- Inside a hoist's hand lever, guides a sliding detent shaft and takes the thrust of its spring.
- Datum: the flat inner face of the lever's 2 mm steel shell. The shaft's axis runs parallel to it, 11 mm below.
- Shaft: 6 mm in diameter. It slides 4 mm lengthwise and must not tilt.
- The spring, 8.6 mm outside, sits round the shaft and pushes on the front of this part with up to 30 N.
- The shaft reaches 26.6 mm back from that front face at its shortest.
- A second plate lies 17.7 mm below the datum face. Two studs leave 21 mm between them, centred on the shaft.
- It is fixed for life, before the lever is painted. No fastener may show outside.
- 20,000 a year.

Two guides well apart keep a shaft straight better than one thick one, so I bend a U from 1.5 mm DC01. Its web lies on the shell and is spot welded there, which leaves the outside clean.

The legs stand 25 mm apart over their outer faces. The shaft passes both and still shows 1.6 mm behind the rear leg at its shortest reach. The front leg doubles as the spring's stop; 30 N is little for it.

Each leg has a 6.3 mm hole, 11 mm from the web's outer face. The play lets the shaft slide even if the legs are slightly out of square. The hole's edge is more than 6 mm from the web's inner face, well clear of the bend, so it can be pierced in the flat.

The seat is 13 mm wide, 4 mm clear of each stud, and 17 mm high, 0.7 mm short of the lower plate. It is pierced, blanked and bent on a multi-slide.

The model, in CadQuery:

```python
"""Spring seat, drawn upside down: z = 0 is the inner face of the lever's shell, and +z points down from it to the second plate."""

import cadquery as cq

END_PLAY = 0.3
SHEET, PLATE, THICK_PLATE = 2, 4, 5
CHAIN_Z = 48
GAP = 28  # between the hoist's two frame plates, below the lever
BRAKE_FRAME_Z = CHAIN_Z + GAP / 2
DECK_Z = BRAKE_FRAME_Z + PLATE
COVER_H = 27
LEVER_Z = 116
INNER_T = 3
INNER_Z = DECK_Z + COVER_H + END_PLAY
SELECT_PAWL_Z = INNER_Z + INNER_T + PLATE + 0.2
PLUNGER_Z = SELECT_PAWL_Z + THICK_PLATE / 2
SEAT_L = 25
SEAT_W = 13
SEAT_H = 17
SEAT_T = 1.5
SEAT_HOLE = 6.3


def channel(width, height, thickness, length):
    """A bent U along y, its web on z = 0."""
    outer = (
        cq.Workplane("XY")
        .box(width, length, height, centered=(True, True, False))
        .edges("|Y and <Z")
        .fillet(2 * thickness)
    )
    inner = (
        cq.Workplane("XY", origin=(0, 0, thickness))
        .box(width - 2 * thickness, length, height, centered=(True, True, False))
        .edges("|Y and <Z")
        .fillet(thickness)
    )
    return outer.cut(inner)


hole = (
    cq.Workplane("YZ", origin=(0, 0, LEVER_Z - SHEET - PLUNGER_Z))
    .circle(SEAT_HOLE / 2)
    .extrude(SEAT_L, both=True)
)

result = channel(SEAT_L, SEAT_H, SEAT_T, SEAT_W).cut(hole)
```
